- Lower part of the earthed case of a plug-in power supply; carries board, fan and inlet. Indoors; 300,000 a year.
- Datum, mm: x from mid-width, y from the inner end, z from the underside. Rear face y 186.
- Cover: inner faces x ±33.2 and z 39.2; keying step along the top right edge to y 29, underside z 35.9; slot 7.5 long at y 41.4 for a locating tongue; open over the fan from x −9, y 153.2; hook 0.2 behind the rear panel, x −22.5 to −9, down to z 36.9, holds the panel against the fan screws' pull; M3 flat screws at top (x 28.7, y 147.8), right (y 35, z 31.3) and left (y 15, z 8; y 160, z 8; y 180, z 20).
- Board underside z 4; its card edge, 52.6 wide about x 0, passes out at the inner end; clinched M3 standoffs, holes 4.2, at (−21.3, 7.6), (25.6, 25.6), (−25.6, 108.5), (20.5, 150), (5, 95).
- Rear: fan 40 × 40 × 28, holes 32 apart, centre x 11.5, z 20.3; inlet snapping on 0.8 sheet, opening 20 × 27.5 high, centre x −20, z 15.8; lamp hole 4.2, x −11.6, z 34; latch arm at z 36, stopped at x −16.
- M4 earth stud (−25.6, 163), flush below.
- Fan screws pull 100 N rearward.

The inlet's snaps fix the sheet at 0.8 mm, and at 300,000 a year a progressive die makes the whole part from one galvanised DX51D blank. Floor, side walls and rear panel are folded, with the panel coming round from the right wall, so nothing needs welding.

The fan reaches from z 0.3 to 40.3 and leaves no room for sheet under it, so the floor ends 0.5 mm in front of it. The walls' outer faces lie at ±33.1, giving the cover 0.1 mm of play a side. Sheet of 0.8 mm is too thin for an M3 thread, so drawn collars lengthen each to 1.8 mm.

The fan guard is pierced in the panel as two rings of slots 4.8 mm wide, too narrow for a finger. A notch in the panel's top edge passes the latch arm, and its side at x −16 is the stop. The earth stud's head sits in a 0.7 mm dimple. The panel's weak place is the 2 mm strip under the inlet.

The part in CadQuery (millimetres):

```python
"""Base."""

import math
import cadquery as cq

W, L, H = 68, 186, 40
T, R = 0.8, 0.8  # sheet, inside bend radius
CORNER = 0.4  # radius of punched corners
RELIEF = T + R + 0.1  # a corner's notch just clears the bends
FIT = 0.1  # play a side between cover and base
BASE_X = W / 2 - 1.5 * T - FIT
SKIRT_Z, LIP_Z = 27.4, 4.4
WALL_Z, FLANGE_Z, PANEL_BEND = 36.9, 14, 31  # the base's right and left wall, the panel's left fold
KEY_STEP = 3.3
TONGUE_Y, TONGUE_L = 41.4, 7.4  # the base's tongue that locates the cover
CUT_X, CUT_Y = -9, 153.2  # the cover's cut-out for the fan
TOP_SCREW = (28.7, 147.8)
LEFT_SCREWS = [(15, 8), (160, 8), (180, 20)]  # y, z
RIGHT_SCREW = (35, 31.3)  # y, z
TAB_W, TAB_X = 8.6, 25.4  # the lug under the top screw
FLANGE_Y = 175  # where the outer panel's flange ends
M3, COLLAR_H = 3, 1  # tapped collars
STANDOFFS = [(-21.3, 7.6), (25.6, 25.6), (-25.6, 108.5), (20.5, 150), (5, 95)]
STANDOFF_D = 4.2
EARTH_STUD, DIMPLE_D, DIMPLE_H = (-25.6, 163), 8.4, 0.7  # the dimple takes the stud's head
M4 = 4
FAN, FAN_T, FAN_PITCH, FAN_AT = 40, 28, 32, (11.5, 20.3)  # 40 mm fan standard
FAN_SCREW = 4
GUARD_RINGS, GUARD_SLOT, GUARD_SPOKE = (9.4, 15.4), 4.8, 1.6
INLET_AT = (-20, 15.8)
INLET_CUT = (27.5, 20)
LAMP_AT = (-11.6, 34)
LAMP_HOLE = 4.2
LEAF_JOG = 1
CATCH_Z = 35.6
TAIL_X = -23.2
TAIL_W = 6.4
TAIL_GUSSET = 2.4
LATCH_PIVOT, LATCH_SWING, LATCH_PLAY = 141, 5, 0.5
LATCH_X = -W / 2 + T + LEAF_JOG
LATCH_STOP = LATCH_X + (TAIL_X + TAIL_W / 2 - LATCH_X) / math.cos(math.radians(LATCH_SWING)) + (L - LATCH_PIVOT) * math.tan(math.radians(LATCH_SWING))
EDGE_W = 52.6
BOARD_R = 1  # the main board's routed corners


def at_x(x):
    """Sketch in y, z; the normal is +x."""
    return cq.Workplane("YZ", origin=(x, 0, 0))


def at_y(y):
    """Sketch in x, z; the normal is -y."""
    return cq.Workplane("XZ", origin=(0, y, 0))


def at_z(z):
    """Sketch in x, y; the normal is +z."""
    return cq.Workplane("XY", origin=(0, 0, z))


def block(x, y, z):
    return cq.Workplane(origin=(x[0], y[0], z[0])).box(x[1] - x[0], y[1] - y[0], z[1] - z[0], centered=False)


def folded(workplane, middle_line, width, t=T, r=R):
    """Sheet that follows a middle line round its bends."""
    points = [cq.Vector(*p) for p in middle_line]
    ways = [(b - a).normalized() for a, b in zip(points, points[1:])]
    mitres = [cq.Vector(-u.y - v.y, u.x + v.x) * (t / 2 / (1 + u.dot(v))) for u, v in zip(ways[:1] + ways, ways + ways[-1:])]
    outline = [p - m for p, m in zip(points, mitres)] + [p + m for p, m in zip(points, mitres)][::-1]
    section = cq.Sketch().polygon(outline + outline[:1])
    for p, m, u, v in zip(points[1:], mitres[1:], ways, ways[1:]):
        inward = m if u.cross(v).z > 0 else m * -1
        for corner, radius in ((p + inward, r), (p - inward, r + t)):
            section = section.reset().vertices(cq.selectors.NearestToPointSelector(corner.toTuple())).fillet(radius)
    return workplane.placeSketch(section.reset()).extrude(width)


def punched_corners(sheet, t=T):
    """The outline's corners, but for those in the tight reliefs at the bends."""
    tight = {v.toTuple() for e in sheet.edges().vals() if e.Length() < CORNER for v in e.Vertices()}
    return sheet.edges().filter(
        lambda e: e.geomType() == "LINE" and abs(e.Length() - t) < 1e-4 and tight.isdisjoint(v.toTuple() for v in e.Vertices())
    )


def screw_seats():
    """The case screws: on the cover's outside, z pointing out."""
    return [cq.Plane(origin=(*TOP_SCREW, H), normal=(0, 0, 1)), cq.Plane(origin=(W / 2, *RIGHT_SCREW), normal=(1, 0, 0)),
            *[cq.Plane(origin=(-W / 2, *at), normal=(-1, 0, 0)) for at in LEFT_SCREWS]]


def collar_seats():
    """The case screws' threads, on the base's inside. The cover lies on the lug and has play beside the walls."""
    return [cq.Workplane(seat).workplane(offset=-2 * T - (FIT if k else 0)) for k, seat in enumerate(screw_seats())]


wall_in, panel_y, floor_end = BASE_X - T / 2, L - T / 2, L - T - FAN_T - 0.5
inner = BASE_X + T / 2 - RELIEF
floor = [(-BASE_X, FLANGE_Z), (-BASE_X, T / 2)]
base = (
    folded(at_y(floor_end), floor + [(BASE_X, T / 2), (BASE_X, WALL_Z)], floor_end - RELIEF)
    .union(folded(at_y(FLANGE_Y - 1), floor + [(CUT_X, T / 2)], FLANGE_Y - 1 - RELIEF))
    .union(block((-inner, CUT_X), (RELIEF, L - T - 0.2), (0, T)))
)
# a lip on each side, clear of the card edge's rounded root; between them air enters under the board
for side in (-1, 1):
    start, bend_end, corner = (side * x for x in (EDGE_W / 2 + BOARD_R + 0.2, inner, BASE_X + T / 2))
    base = (
        base
        .union(folded(at_x(min(start, bend_end)), [(5, T / 2), (T / 2, T / 2), (T / 2, LIP_Z)], abs(bend_end - start)))
        .union(block(sorted((start, corner)), (0, T), (RELIEF, LIP_Z)))
    )
# right wall: low under the keying step, with a tongue and a screw lug, full height beside the fan
wall = (wall_in, wall_in + T)
base = (
    base
    .cut(block(wall, (RELIEF, TONGUE_Y), (H - KEY_STEP - T - R - FIT, H)))
    .union(block(wall, (TONGUE_Y - TONGUE_L / 2, TONGUE_Y + TONGUE_L / 2), (SKIRT_Z, H)))
    .union(folded(at_y(TOP_SCREW[1] + TAB_W / 2), [(BASE_X, SKIRT_Z), (BASE_X, H - 1.5 * T), (TAB_X, H - 1.5 * T)], TAB_W))
    .union(block(wall, (CUT_Y + 0.5, L - RELIEF), (RELIEF, H - 0.1)))
)
# outer panel, folded from the right wall
base = (
    base
    .union(folded(at_z(RELIEF), [(BASE_X, CUT_Y + 0.5), (BASE_X, panel_y), (0, panel_y)], H - 2 * RELIEF))
    .union(folded(at_z(RELIEF), [(0, panel_y), (-BASE_X, panel_y), (-BASE_X, FLANGE_Y)], PANEL_BEND))
    .union(block((-inner, inner), (L - T, L), (0, H - T - R - 0.1)))
    .union(block((CUT_X + 0.3, inner), (L - T, L), (0, H)))
    .cut(block((TAIL_X - TAIL_W / 2 - TAIL_GUSSET - LATCH_PLAY, LATCH_STOP), (L - T, L), (CATCH_Z - LATCH_PLAY, H)))  # the notch's side stops the latch
)
base = punched_corners(base).fillet(CORNER)

guard = cq.Sketch()
for r in reversed(GUARD_RINGS):
    guard = guard.circle(r + GUARD_SLOT / 2).circle(r - GUARD_SLOT / 2, mode="s")
for angle in (45, -45):
    guard = guard.rect(FAN, GUARD_SPOKE, angle=angle, mode="s")
guard = guard.rarray(FAN_PITCH, FAN_PITCH, 2, 2).circle(FAN_SCREW / 2 + 0.1).reset()
base = (
    base
    .cut(at_y(L).center(*FAN_AT).placeSketch(guard).extrude(T))
    .cut(at_y(L).center(*INLET_AT).rect(INLET_CUT[1], INLET_CUT[0]).extrude(T).edges("|Y").fillet(1.5))
    .cut(at_y(L).center(*LAMP_AT).circle(LAMP_HOLE / 2).extrude(T))
)
for seat in collar_seats():  # tapped collars
    foot = seat.workplane(offset=-COLLAR_H)
    base = base.union(foot.circle((M3 + T) / 2).extrude(COLLAR_H))
    base = base.cut(foot.circle(M3 / 2).extrude(COLLAR_H + T))

base = (
    base
    .cut(at_z(0).pushPoints(STANDOFFS).circle(STANDOFF_D / 2).extrude(T))
    .union(cq.Workplane(obj=cq.Solid.makeCone(DIMPLE_D / 2 + DIMPLE_H, DIMPLE_D / 2, DIMPLE_H, cq.Vector(*EARTH_STUD, T))))
    .cut(cq.Workplane(obj=cq.Solid.makeCone(DIMPLE_D / 2 + DIMPLE_H, DIMPLE_D / 2, DIMPLE_H, cq.Vector(*EARTH_STUD, 0))))
    .cut(at_z(0).center(*EARTH_STUD).circle(M4 / 2).extrude(DIMPLE_H + T))
)

result = base
```
